This sits between the two planetary stages of a small toy gearmotor: the first stage's planets turn it, and it drives the second stage. Both stages are alike: module 0.5, 25 degree teeth, a 9-tooth sun, three 18-tooth planets 4 mm wide on a 6.75 mm radius, a fixed 45-tooth ring.

Measure along the axis from the face of the second stage's carrier plate. Its planets fill 0.2 to 4.2 mm and its pins end at 4.4. The first stage's planets, bored 2.8 mm, fill 7.3 to 11.3; a wall follows at 11.7. The motor's 2 mm shaft reaches back to 5.7 mm. The rings leave 21.4 mm across. It passes up to 16 mN·m at 1,333 rpm, in silicone grease; the planets are nylon. No bearing is provided for it. 60,000 a year.

Torque comes in at three planets and leaves at a sun on the same axis, so one moulding can do both and nothing has to be joined.

The plate is 18 mm across and 2.5 mm thick, with 0.2 mm of play to the pins on one side and the planets on the other. Three 2.6 mm pins carry the planets. Each takes 16/(6.75 × 3) = 0.8 N, about 1 MPa in bending.

The sun below is 4.4 mm long. At 25 degrees, nine teeth would be undercut unless shifted out by at least 0.2 modules; I shift by 0.25. Its three meshes share 16/2.25 = 7 N. Its free end has a lead-in, to find the planets in assembly.

With no bearing, the planets centre it, and a blind 2.25 mm hole lets the motor shaft's tip pilot it. Injection moulded acetal runs well on nylon. The cavity forms the pins, the core the sun.

CAD program (CadQuery, mm):

```python
"""First carrier. Carries the first planets; its pinion is the second stage's sun. The motor's shaft pilots it.

z = 0 is the plate's lower face, 4.6 mm from the brief's datum; z points toward the motor.
"""

from math import acos, cos, degrees, pi, radians, sin, tan
import cadquery as cq

PLAY = 0.25
LEAD_IN = 0.4
SUN_TEETH = 9
PLANET_TEETH = 18
PLANETS = 3
FINE_MODULE, FINE_ANGLE, FINE_BACKLASH, SHIFT = 0.5, 25, 0.12, 0.25  # the suns are shifted out, planets and rings in
ORBIT = FINE_MODULE * (SUN_TEETH + PLANET_TEETH) / 2
PLANET_PIN, PLANET_WIDTH, CARRIER, CARRIER_THICK, END_PLAY = 2.6, 4, 18, 2.5, 0.2
STAGE = CARRIER_THICK + PLANET_WIDTH + 3 * END_PLAY
RING_FLOOR = 2
SHAFT = 2
SHAFT_LENGTH = 8


def polar(radius, angle):
    return radius * cos(radians(angle)), radius * sin(radians(angle))


def turned(*profile):
    """Revolves a profile of (radius, height) about the z axis."""
    return cq.Workplane("XZ").polyline(profile).close().revolve(360, (0, 0), (0, 1))


def slope(length, angle):
    return length * tan(radians(angle))


def involute(module, teeth, backlash, angle):
    """Half a tooth's thickness, in degrees, at a radius."""
    pitch = module * teeth / 2
    base, roll = pitch * cos(radians(angle)), lambda a: tan(a) - a
    return lambda radius: degrees((pi * module - backlash) / (4 * pitch) + roll(radians(angle)) - roll(acos(min(base / radius, 1))))


def toothed(plane, teeth, flank):
    """A gear's outline from three (radius, half angle) points of a flank, root first; a gap points along x."""
    for k in range(teeth):
        middle = 360 * (k + 0.5) / teeth
        rising, falling = [polar(r, middle - a) for r, a in flank], [polar(r, middle + a) for r, a in flank[::-1]]
        plane = plane.lineTo(*rising[0]) if k else plane.moveTo(*rising[0])
        plane = plane.threePointArc(*rising[1:]).lineTo(*falling[0]).threePointArc(*falling[1:])
    return plane.close()


def sun(start, end):
    """A sun's teeth, with a lead-in at their lower end."""
    pitch = FINE_MODULE * SUN_TEETH / 2
    half = involute(FINE_MODULE, SUN_TEETH, FINE_BACKLASH - 4 * slope(SHIFT * FINE_MODULE, FINE_ANGLE), FINE_ANGLE)
    root, tip = pitch - (1.25 - SHIFT) * FINE_MODULE, pitch + (0.8 + SHIFT) * FINE_MODULE
    flank = [(r, half(r)) for r in (root, pitch, tip)]
    teeth = toothed(cq.Workplane("XY", origin=(0, 0, start)), SUN_TEETH, flank).extrude(end - start)
    size = 0.6
    return teeth.cut(turned((tip - size, start), (tip + 0.1, start), (tip + 0.1, start + size + 0.1)))


def carrier_plate():
    top = STAGE - END_PLAY
    pins = (
        cq.Workplane("XY")
        .polarArray(ORBIT, 0, 360, PLANETS)
        .circle(PLANET_PIN / 2)
        .extrude(top)
        .faces(">Z")
        .edges()
        .chamfer(0.3)
    )
    return cq.Workplane("XY").circle(CARRIER / 2).extrude(CARRIER_THICK).union(pins)


def shaft_bore(diameter, bottom, top, size=0.3):
    """A blind bore with a chamfered mouth."""
    radius = diameter / 2
    return turned((0, bottom), (radius, bottom), (radius, top - size), (radius + size, top), (0, top))


result = (
    carrier_plate()
    .union(sun(CARRIER_THICK + END_PLAY - STAGE, 0))
    .cut(shaft_bore(SHAFT + PLAY, STAGE + RING_FLOOR - SHAFT_LENGTH - LEAD_IN, CARRIER_THICK))
)
```
